Each front corner of the truck's skirt is cut off at 45°, and a safety scanner sits behind it. We need a cover for the opening that comes off without dismantling the skirt.

The opening's corner lines are 85 mm apart. On either side a 4 mm steel band continues at 45° to the opening; both can be threaded. Shelf above and scan slot below leave a height of 72. From the middle of the opening, the scanner shows a row of four 5 mm lamps, 7 above and reaching 20.5 to each side, and a display 24 wide and 14 high, centred 8 below. Service staff must be able to read both.

It sees dust and the odd knock, but carries nothing. 400 a year are needed.

The cover carries no load, so 2 mm S235 is enough, and being thin it hardly stands out from the bands. It is laser-cut and has two bends of 45°. The middle spans the 85 mm opening, and a 32 mm tab laps over the band on each side. Two M4 button screws hold each tab, 18 mm from the bend; all four are reached from outside.

It is 70 mm high, 1 mm short of the opening above and below, so it goes in without rubbing and doesn't reach into the scan slot.

One window shows lamps and display. Its upper part is 62 wide and 12 high, for the row of lamps. Below, it narrows from 32 to 26 mm round the display, so little of the scanner lies open. A lower end of 22 mm would be slightly too narrow: at the display's lower edge the window would be about 23 mm wide and the display is 24, so up to 0.6 mm of its lower corners would be hidden. With 26 mm the window is about 26 mm wide there, which leaves 1 mm on each side. The piece is tumbled to take the burr off and then powder-coated.

CAD program (FreeCAD, mm):

```python
"""Scanner cover. Its inner face lies on z = 0; the window shows the scanner's lamps and display."""

import math
import FreeCAD as App
import Part
from FreeCAD import Vector


def sin(degrees):
    return math.sin(math.radians(degrees))


def cos(degrees):
    return math.cos(math.radians(degrees))


def polar(radius, degrees, centre=(0, 0)):
    return (centre[0] + radius * cos(degrees), centre[1] + radius * sin(degrees))


def heading(a, b):
    return math.degrees(math.atan2(b[1] - a[1], b[0] - a[0]))


CLEAR = {3: 3.4, 4: 4.5, 5: 5.5, 6: 6.6, 8: 9, 10: 11, 12: 13.5}  # ISO 273 medium
SKIRT_Y = 12
BAND_BOTTOM = 143
SHELF_Z = 215
BAND_MIDDLE = (BAND_BOTTOM + SHELF_Z) / 2
SKIRT_CORNER = [(332, SKIRT_Y), (392, 72)]
COVER_T, COVER_TAB, COVER_SCREW_IN = 2, 32, 18
COVER_SCREW_ZS = (BAND_MIDDLE - 17, BAND_MIDDLE + 17)
SIDES = (-1, 1)


def both(half):
    """A symmetric outline or hole pattern from its +x half."""
    return [*half, *[(-p[0], *p[1:]) for p in reversed(half) if p[0]]]


def outline(corners):
    """A closed outline through corners (u, v) or (u, v, radius)."""
    bends = []
    for before, corner, after in zip([corners[-1], *corners[:-1]], corners, [*corners[1:], corners[0]]):
        point = Vector(corner[0], corner[1], 0)
        if len(corner) < 3:
            bends.append([point])
            continue
        radius = corner[2]
        back = (Vector(before[0], before[1], 0) - point).normalize()
        ahead = (Vector(after[0], after[1], 0) - point).normalize()
        angle = back.getAngle(ahead) / 2
        start = point + back * (radius / math.tan(angle))
        middle = point + (back + ahead).normalize() * (radius / math.sin(angle) - radius)
        end = point + ahead * (radius / math.tan(angle))
        bends.append([start, middle, end])
    edges = []
    for bend, following in zip(bends, [*bends[1:], bends[0]]):
        if len(bend) == 3:
            edges.append(Part.Arc(*bend).toShape())
        edges.append(Part.LineSegment(bend[-1], following[0]).toShape())
    return Part.Face(Part.Wire(edges))


def folded(path, thick, radius):
    """The section of a bent sheet: one face follows the path, and the metal lies to its left."""
    ways = [heading(a, b) for a, b in zip(path, path[1:])]
    right, left = [path[0]], [polar(thick, ways[0] + 90, path[0])]
    for corner, before, after in zip(path[1:], ways, ways[1:]):
        bend = (after - before + 180) % 360 - 180
        right.append((*corner, radius + thick * (bend > 0)))
        left.append((*polar(thick / cos(bend / 2), before + 90 + bend / 2, corner), radius + thick * (bend < 0)))
    return outline([*right, path[-1], polar(thick, ways[-1] + 90, path[-1]), *left[::-1]])


half = math.dist(*SKIRT_CORNER) / 2
tip = polar(COVER_TAB, -45, (half, 0))
reach = (SHELF_Z - BAND_BOTTOM) / 2 - 1

section = folded([(-tip[0], tip[1]), (-half, 0), (half, 0), tip], COVER_T, COVER_T)
section.rotate(Vector(0, 0, 0), Vector(1, 0, 0), 90)
section.translate(Vector(0, -reach, 0))
cover = section.extrude(Vector(0, 2 * reach, 0))

window = outline(both([(13, -17, 4), (16, 1), (31, 1, 2), (31, 13, 2)]))
cover = cover.cut(window.extrude(Vector(0, 0, COVER_T)))

x, z = polar(COVER_SCREW_IN, -45, (half, 0))
for s in SIDES:
    for screw_z in COVER_SCREW_ZS:
        place = Vector(s * x, screw_z - BAND_MIDDLE, z)
        cover = cover.cut(Part.makeCylinder(CLEAR[4] / 2, COVER_T, place, Vector(s, 0, 1)))

result = cover
Part.show(result)
```
